- Landing leg of a 25 kg drone, one on each side, between the frame and a skid.
- It leans 21 degrees from vertical, with the foot outward.
- Datum: the mouth of the upper socket, measured down along the leg.
- Upper socket: 37 mm deep. An M4 bolt crosses it at mid-depth, in the fore-and-aft direction.
- Lower socket: its mouth is 473 mm down, and it is also 37 mm deep. It clamps round the leg.
- Both sockets take an octagon 25 mm across in the direction of the lean and 38 mm fore and aft, with 7 mm bevels and 4.5 mm corner radii.
- Hard landing: 680 N upward at the skid, 189 mm outboard of the upper mouth. The leg should spring, not bend for good.
- Outdoors, on dusty ground.
- 40 a year.

Because the leg leans, a landing mostly bends it. At the upper mouth, 680 N x 189 mm = 129 N m.

The sockets fix the outside, so wall and material are what I can choose. A 1 mm wall in 6061-T6 has a section modulus of about 795 mm³ across the 25 mm direction. That gives 129,000 / 795 = 162 MPa, and compression adds some 6 MPa, against a yield of about 240 MPa. The leg stays elastic and works as the landing spring. A solid bar would be stiffer, far heavier, and pass more shock to the frame.

The length is 37 + 473 + 37 = 547 mm, so both sockets are filled. The only hole is 4.5 mm for the cross bolt, 18.5 mm from the upper end. It lies inside the socket, past the most heavily bent section at the mouth.

The piece is sawn from octagonal tube, drilled and anodised.

The part in build123d (millimetres):

```python
"""Leg, lying along x with its lower end at x = 0; the upper socket's mouth, the brief's datum, is at x = 510. It leans in the direction of y, and z runs fore and aft."""

import math
from build123d import *

R_MOTOR = 650  # half the motor diagonal
M3_CLEAR, M4_CLEAR = 3.4, 4.5
TUBE_W, TUBE_H, TUBE_BEVEL, TUBE_R, TUBE_WALL = 25, 38, 7, 4.5, 1
SOCKET_DEPTH = 37
ROOT_CLAMPS = (110, 152)
STUB_START, SLEEVE_MID, SLEEVE_STOP = 100, 300, 2
STUB_END, ARM_START, ARM_END = SLEEVE_MID - SLEEVE_STOP / 2, SLEEVE_MID + SLEEVE_STOP / 2, R_MOTOR - 38
LOCK_AT = 323
LOCK_HOLE = 6.6
MOUNT_MID = -56
COUNTERSINK_D = 6.72  # ISO 10642 M3
SKID_L = 520
LEG_L = 547
TEE_BOLTS = [(x, y) for x in (-10, 10) for y in (-7, 7)]


def outline(corners):
    """A face through the corners (x, y) or (x, y, radius)."""
    with BuildSketch(mode=Mode.PRIVATE) as sketch:
        turning = sum(a[0] * b[1] - b[0] * a[1] for a, b in zip(corners, [*corners[1:], corners[0]]))
        Polygon(*[c[:2] for c in corners][::1 if turning > 0 else -1], align=None)
        for x, y, radius in (c for c in corners if len(c) > 2 and c[2]):
            fillet(sketch.vertices().sort_by_distance((x, y, 0))[0], radius)
    return sketch.sketch


def both_sides(half):
    """The corners of one side, followed by their mirror images across x."""
    return [*half, *[(c[0], -c[1], *c[2:]) for c in reversed(half) if c[1]]]


def octagon(quarter, radius=0, inset=0):
    """Eight corners from the two of the first quarter, moved in by inset."""
    (ax, ay), (bx, by) = quarter
    slip = inset * math.tan(math.radians(22.5))
    a, b = (ax - slip, ay - inset), (bx - inset, by - slip)
    return outline(both_sides([(*b, radius), (*a, radius), (-a[0], a[1], radius), (-b[0], b[1], radius)]))


def tube_section(grow=0):
    """The tube's outside, narrow across x, grown all round."""
    return octagon(((TUBE_W / 2 - TUBE_BEVEL, TUBE_H / 2), (TUBE_W / 2, TUBE_H / 2 - TUBE_BEVEL)), max(TUBE_R + grow, 0.6), -grow)


def tube(length, upright=(), across=()):
    """A length of the octagonal tube along x, with holes (x, diameter) through its height, and (x, z, diameter) through its width, countersunk at -y."""
    with BuildPart() as part:
        with BuildSketch(Plane.YZ):
            add(tube_section())
            add(tube_section(-TUBE_WALL), mode=Mode.SUBTRACT)
        extrude(amount=length)
        for x, d in upright:
            with Locations((x, 0, 0)):
                Cylinder(d / 2, 2 * TUBE_H, mode=Mode.SUBTRACT)
        for x, z, d in across:
            with Locations(Location((x, -TUBE_W / 2, z), (90, 0, 0))):
                CounterSinkHole(d / 2, COUNTERSINK_D / 2, counter_sink_angle=90)
    return part.part


TUBES = {  # length, holes through the height, holes through the width
    "stub": (STUB_END - STUB_START, [(ROOT_CLAMPS[0] - STUB_START, M3_CLEAR)], []),
    "arm": (ARM_END - ARM_START, [(LOCK_AT - ARM_START, LOCK_HOLE), (R_MOTOR + MOUNT_MID - ARM_START, M3_CLEAR)], []),
    "leg": (LEG_L, [(LEG_L - SOCKET_DEPTH / 2, M4_CLEAR)], []),
    "skid": (SKID_L, [], [(SKID_L / 2 + x, y, M3_CLEAR) for x, y in TEE_BOLTS]),
}

result = tube(*TUBES['leg'])
```
